- Insulates the three sprung contacts with which a 600 V, 600 A plug grips the busbars, and carries them through the plug's earthed steel back.
- Datum: the back's inner face, at the centre of a window 112 wide and 70 high.
- Contacts at 35 centres, each up to 23 wide with its springs open, and 50 high. Bare copper runs from 54 inside the datum to 61 outside.
- Busbar tabs, 6.35 thick, enter from outside.
- A keeper that braces the copper sits on the inner end. Four M6 screws pass from the back into it, at ±78 across and ±25 up.
- At a fault of 45 kA peak, neighbouring conductors push each other with 11.6 N per mm.
- 25 mm through air between phases; a solid barrier to the steel.
- Copper may pass 100 °C.
- 600 plugs a year, one each.

At 35 mm centres the contacts stand too close for open air, so each gets its own tunnel in one block. BMC, compression moulded, insulates, stands the hot copper and gives all three tunnels in one shot.

- **Length:** 66 mm inward and 73 mm outward, 12 mm past the bare copper at both ends. At the outer end the path from phase to phase is at least 2 x 12 + 5.4 = 29 mm.
- **Tunnels:** 27 x 54 mm at the flange, which leaves 2 mm round the contacts at the tightest place. They widen by 1 degree toward both ends, so each mould half forms its own end and no slides are needed.
- **Flange:** 180 x 78 x 11 mm. It is larger than the window and bears on the back's inner face.
- **Screws:** four columns, tapering from 18 to 16 mm in diameter, rise to the inner end. They carry the keeper, and pass its thrust to the steel back.

The model, in FreeCAD:

```python
"""Stab base."""

import math

import FreeCAD as App
import Part
from FreeCAD import Vector

STAB_PITCH = 35
BAR_H = 50
DRAFT = 1
STAB_FLANGE = 11
SHROUD = (110, 68)
SHROUD_OUT = 73
SHROUD_IN = 66
STAB_SCREWS = [(x, z) for x in (-78, 78) for z in (-25, 25)]


def at_y(y):
    """Upright plane at depth y; what is extruded from it grows into the plug, toward -y."""
    return App.Placement(Vector(0, y, 0), App.Rotation(Vector(1, 0, 0), 90))


def inset(length, draft=DRAFT):
    """How far a drafted wall moves in over a length."""
    return abs(length) * math.tan(math.radians(draft))


def rounded_rectangle(width, height, radius, y):
    """Outline with rounded corners, centred on the upright plane at depth y."""
    cx, cy = width / 2 - radius, height / 2 - radius
    corners = [(cx, cy, 0), (-cx, cy, 90), (-cx, -cy, 180), (cx, -cy, 270)]
    arcs = [
        Part.makeCircle(radius, Vector(px, py, 0), Vector(0, 0, 1), a, a + 90)
        for px, py, a in corners
    ]
    edges = []
    for arc, following in zip(arcs, arcs[1:] + arcs[:1]):
        edges.append(arc)
        edges.append(Part.makeLine(arc.Vertexes[-1].Point, following.Vertexes[0].Point))
    wire = Part.Wire(edges)
    wire.Placement = at_y(y)
    return wire


def drafted_block(width, height, radius, reach, draft):
    """Rounded block from y = 0; reach counts into the plug, draft narrows it."""
    d = inset(reach, draft)
    near = rounded_rectangle(width, height, radius, 0)
    far = rounded_rectangle(width - 2 * d, height - 2 * d, radius - d, -reach)
    return Part.makeLoft([near, far], True, True)


def cored(y, points, d, depth):
    """Moulded holes that narrow from the face at y; depth counts into the plug."""
    return Part.makeCompound([
        Part.makeCone(d / 2, d / 2 - inset(depth), abs(depth),
                      Vector(x, y, z), Vector(0, -depth, 0))
        for x, z in points
    ])


base = drafted_block(180, 78, 6, STAB_FLANGE, DRAFT)
base = base.multiFuse([
    Part.makeCone(9, 9 - inset(SHROUD_IN), SHROUD_IN, Vector(x, 0, z), Vector(0, -1, 0))
    for x, z in STAB_SCREWS
])
for reach in (SHROUD_IN, -SHROUD_OUT):
    base = base.fuse(drafted_block(*SHROUD, 5, reach, DRAFT))
    pocket = drafted_block(27, BAR_H + 4, 2, reach, -DRAFT)
    for x in (-STAB_PITCH, 0, STAB_PITCH):
        base = base.cut(pocket.translated(Vector(x, 0, 0)))
base = base.cut(cored(-SHROUD_IN, STAB_SCREWS, 9.4, -SHROUD_IN))

result = base.removeSplitter()
Part.show(result)
```
